- Holds a dissected silkmoth, belly up, in saline at the front of a robot while two glass electrodes reach its neck nerves.
- Datum: front edge of a card 17 mm wide and 26 mm long, on its centre line and top face. The part stands on this card.
- Moth's axis: 8.4 mm above the card, pointing forward. The thorax is 5.6 mm across and ends 8.5 mm behind the edge. The neck lies at the edge; head and antennae stay dry in front.
- Electrode mouths: 9.7 mm up, near the neck, reached from above and both sides. They must be under saline.
- Two reference wires dip in 3.3 mm either side of centre, about 5 mm behind the edge.
- Soft wax is melted round the neck afterwards to hold the head and close the bath.
- Room: a channel 19 mm wide; a wall stands 28 mm behind the edge.
- Two a year.

The bath must hold salt water and follow the moth's shape, and only two are needed a year. A resin print is dense enough to hold saline and needs no mould. It prints on its flat underside, which is then glued to the card.

The well is 8 mm wide and 16.1 mm long, with 2.5 mm corners. That leaves 1.2 mm beside the thorax, and room for the reference wires. Its floor is 5.6 mm above the card, so the thorax rests on it with its axis at 8.4 mm. The brim stands just over 10 mm up, enough to cover the electrode mouths.

A round-bottomed notch 5.2 mm wide opens the front wall for the neck. The melted wax fills it and seals the bath. Outside, the bed is a smooth mound 16.8 mm wide at its foot and about 17.8 mm at its widest, some 3 mm up, so it drops into the channel and leaves the electrodes a clear way in from the sides. Behind the well it rises to about 14 mm.

CAD program (FreeCAD, mm):

```python
"""Wax bed. A mound with a well of saline that covers the thorax's nerves and both pipette tips.

The card's top face is z = 0 and its centre line x = 0; its front edge is at y = -66, and -y is forward.
"""

import FreeCAD as App
import Part
from FreeCAD import Vector

TRAY_T = 0.91
TRAY_Z = 5
CARD_T = 0.5
WAX_ROWS = ((-67.3, 5.5, 10.6), (-65, 7, 10.9), (-60, 8.2, 11.2), (-54, 8.4, 12.6), (-48, 8.4, 14.2), (-43, 8.2, 12.4), (-40.5, 7.5, 9))  # y, half width, height
WELL_W, WELL_Y, WELL_R, COLLAR_W = 8, (-66.1, -50), 2.5, 5.2
MOTH_AT, MOTH_R = (0, -62, 14.8), 2.8
WAX_Z = TRAY_Z + TRAY_T + CARD_T


def collar_notch():
    """The gap in the well's front wall that the moth's neck is laid in."""
    r = COLLAR_W / 2
    y = WELL_Y[0] - 2
    low = MOTH_AT[2] - WAX_Z
    high = low + COLLAR_W
    notch = Part.Wire([
        Part.Arc(Vector(-r, y, low), Vector(0, y, low - r), Vector(r, y, low)).toShape(),
        Part.makeLine(Vector(r, y, low), Vector(r, y, high)),
        Part.Arc(Vector(r, y, high), Vector(0, y, high + r), Vector(-r, y, high)).toShape(),
        Part.makeLine(Vector(-r, y, high), Vector(-r, y, low)),
    ])
    return Part.Face(notch).extrude(Vector(0, 4, 0))


def mound():
    sections = []
    for y, half, height in WAX_ROWS:
        flank = [(half, 0), (0.93 * half, 0.65 * height), (0.55 * half, 0.96 * height)]
        outline = [*flank, (0, height), *((-x, z) for x, z in reversed(flank))]
        points = [Vector(x, y, z) for x, z in outline]
        arch = Part.BSplineCurve()
        arch.interpolate(points)
        sections.append(Part.Wire([arch.toShape(), Part.makeLine(points[-1], points[0])]))
    return Part.makeLoft(sections, True, False, False, 8)  # solid, ruled, closed, highest degree


well = Part.makeBox(WELL_W, WELL_Y[1] - WELL_Y[0], WELL_W + 2,
                    Vector(-WELL_W / 2, WELL_Y[0], MOTH_AT[2] - MOTH_R - WAX_Z))
corners = [e for e in well.Edges if abs(e.tangentAt(e.FirstParameter).z) > 0.9]
well = well.makeFillet(WELL_R, corners)

result = mound().cut(well).cut(collar_notch())
Part.show(result)
```
